This lid closes the resolver room at the rear of a servo motor against dust and splashing water and is opened for service; 6,000 are made a year. Measured rearward from the joint face, it meets a 54.4 mm bore, M3 threads 5.75 deep at (±16.8, ±30.1) and the 7.5 mm recesses of four other screws at (±30.1, ±16.8), which must stay reachable. Inside, the fixed resolver body, 36.8 across, ends at −2.9, a turning nut 15 across reaches 1.1 and the shaft 2.0; loose leads, at least 0.9 thick, lie round the resolver and must not touch the nut. It may stand up to 20 mm behind the joint.

A lid with a spigot and an inner wall is cheap as an A380 die casting at this quantity; only the spigot, joint face and screw holes are machined.

The spigot is 4.5 long with a groove 1.2 deep, which squeezes a 1.5 mm O-ring by a fifth. The lid is 5.3 thick and hollowed to a 2.3 mm floor, which leaves 1 mm behind the shaft's end.

A ring-shaped wall at radius 17.4 stands on the floor and ends 0.5 short of the resolver body. The leads are thicker than that gap, so they cannot reach the turning nut.

At the sides the outline is round with a diameter of 61. Above and below it widens to take the countersunk M3 screws. Its straight flanks there lap 0.3 over the recesses of the other four screws, which leaves 7.2 of their 7.5 open. That is enough for the key, but not for the M4 heads: they are 3.5 in radius, the flanks pass 3.46 from their centres, and the thread still holds each screw central when its head comes up to the lid. So these screws can be turned but not surely taken out with the lid on. For that the diameter at the sides must come down to 60, which puts the flanks 3.8 from the centres, clear of heads and recesses.

The O-ring holds the lid fast, so a notch 6 wide and 1.5 high under each side of the rim takes a screwdriver.

The model, in CadQuery:

```python
"""Rear cover."""

import math
import cadquery as cq

BODY_L = 171.8
HOUSING_L = 137.5  # from the motor's mounting face, as are BODY_L and each size that ends in _AT
LEAD_IN = 0.4
SCREW_FAR, SCREW_NEAR = 30.1, 16.8  # from the axis; the other four screws have them the other way round
COVER_SCREWS = [(i * SCREW_NEAR, j * SCREW_FAR) for i, j in ((1, 1), (-1, 1), (-1, -1), (1, -1))]
GROOVE_W = 2
GROOVE_DEPTH = 1.2
SLIP = 0.04
RESOLVER_AT = 147.5
RESOLVER_L = 16.1
SHIELD_L = 29
SPIGOT_L = 4.5
SPIGOT_LAND = 1.2
SHIELD_ROOM_D = 54.4
M3_HOLE_D = 3.4
COVER_AT = HOUSING_L + SHIELD_L
COVER_T, COVER_WALL = BODY_L - COVER_AT, 2.3
COVER_D, COVER_EAR_R, COVER_ROOM_D, COVER_DRAFT = 61, 4.7, 47.6, 2
COVER_SINK_D = 6.72
GUARD_R, GUARD_T, GUARD_GAP = 17.4, 1.6, 0.5  # a wall that reaches to the resolver keeps the leads off the turning nut
PRY_R, PRY_W, PRY_H = 28.7, 6, 1.5  # a notch for a screwdriver under each side of the rim


def polar(radius, degrees):
    return radius * math.cos(math.radians(degrees)), radius * math.sin(math.radians(degrees))


def slope(length, degrees):
    return length * math.tan(math.radians(degrees))


def spigot(bore):
    """A grooved spigot for this bore, from its nose to the joint face at z = 0."""
    r = (bore - SLIP) / 2
    root = bore / 2 - GROOVE_DEPTH
    return (
        cq.Workplane("XZ")
        .polyline([
            (0, -SPIGOT_L), (r - LEAD_IN, -SPIGOT_L), (r, LEAD_IN - SPIGOT_L),
            (r, -SPIGOT_LAND - GROOVE_W), (root, -SPIGOT_LAND - GROOVE_W),
            (root, -SPIGOT_LAND), (r, -SPIGOT_LAND), (r, 0), (0, 0),
        ])
        .close()
        .revolve(360, (0, 0), (0, 1))
    )


def cover_outline():
    """Round at the sides, with straight flanks to the ears round the lid's own screws, and flat above and below."""
    reach = math.hypot(SCREW_NEAR, SCREW_FAR)
    lean = math.degrees(math.atan2(SCREW_FAR, SCREW_NEAR) - math.acos((COVER_D / 2 - COVER_EAR_R) / reach))
    side_x, side_y = polar(COVER_D / 2, lean)
    dx, dy = polar(COVER_EAR_R, lean)
    ear_x, ear_y = SCREW_NEAR + dx, SCREW_FAR + dy
    dx, dy = polar(COVER_EAR_R, (lean + 90) / 2)
    mid_x, mid_y = SCREW_NEAR + dx, SCREW_FAR + dy
    top = SCREW_FAR + COVER_EAR_R
    return (
        cq.Workplane("XY")
        .moveTo(side_x, -side_y)
        .threePointArc((COVER_D / 2, 0), (side_x, side_y))
        .lineTo(ear_x, ear_y)
        .threePointArc((mid_x, mid_y), (SCREW_NEAR, top))
        .lineTo(-SCREW_NEAR, top)
        .threePointArc((-mid_x, mid_y), (-ear_x, ear_y))
        .lineTo(-side_x, side_y)
        .threePointArc((-COVER_D / 2, 0), (-side_x, -side_y))
        .lineTo(-ear_x, -ear_y)
        .threePointArc((-mid_x, -mid_y), (-SCREW_NEAR, -top))
        .lineTo(SCREW_NEAR, -top)
        .threePointArc((mid_x, -mid_y), (ear_x, -ear_y))
        .close()
    )


def cover_skin():
    return cover_outline().extrude(COVER_T, taper=COVER_DRAFT).faces(">Z").edges().fillet(0.8)


def cover_room():
    """Inside the spigot, less the guard round the resolver's nut."""
    top, floor, tip = -SPIGOT_L - 1, COVER_T - COVER_WALL, RESOLVER_AT + RESOLVER_L + GUARD_GAP - COVER_AT
    half, lean = GUARD_T / 2, slope(floor - tip, 3)
    section = (
        cq.Sketch()
        .polygon([
            (0, top), (COVER_ROOM_D / 2, top), (COVER_ROOM_D / 2 - slope(floor - top, 3), floor),
            (GUARD_R + half + lean, floor), (GUARD_R + half, tip), (GUARD_R - half, tip),
            (GUARD_R - half - lean, floor), (0, floor), (0, top),
        ])
        .vertices(">Y and (not <X)")
        .fillet(1)
    )
    return cq.Workplane("XZ").placeSketch(section).revolve(360, (0, 0), (0, 1))


def pry_notches():
    outline = cq.Sketch().rect(PRY_W, PRY_W).vertices().fillet(1)
    top = cq.Plane(origin=(PRY_R + PRY_W / 2, 0, PRY_H), xDir=(1, 0, 0), normal=(0, 0, -1))
    return cq.Workplane(top).placeSketch(outline).extrude(PRY_H, taper=-5).mirror("YZ", union=True)


cover = (
    cover_skin()
    .union(spigot(SHIELD_ROOM_D))
    .cut(cover_room())
    .cut(pry_notches())
    .faces(">Z")
    .workplane(origin=(0, 0, COVER_T))
    .pushPoints(COVER_SCREWS)
    .cskHole(M3_HOLE_D, COVER_SINK_D, 90)
)

result = cover
```
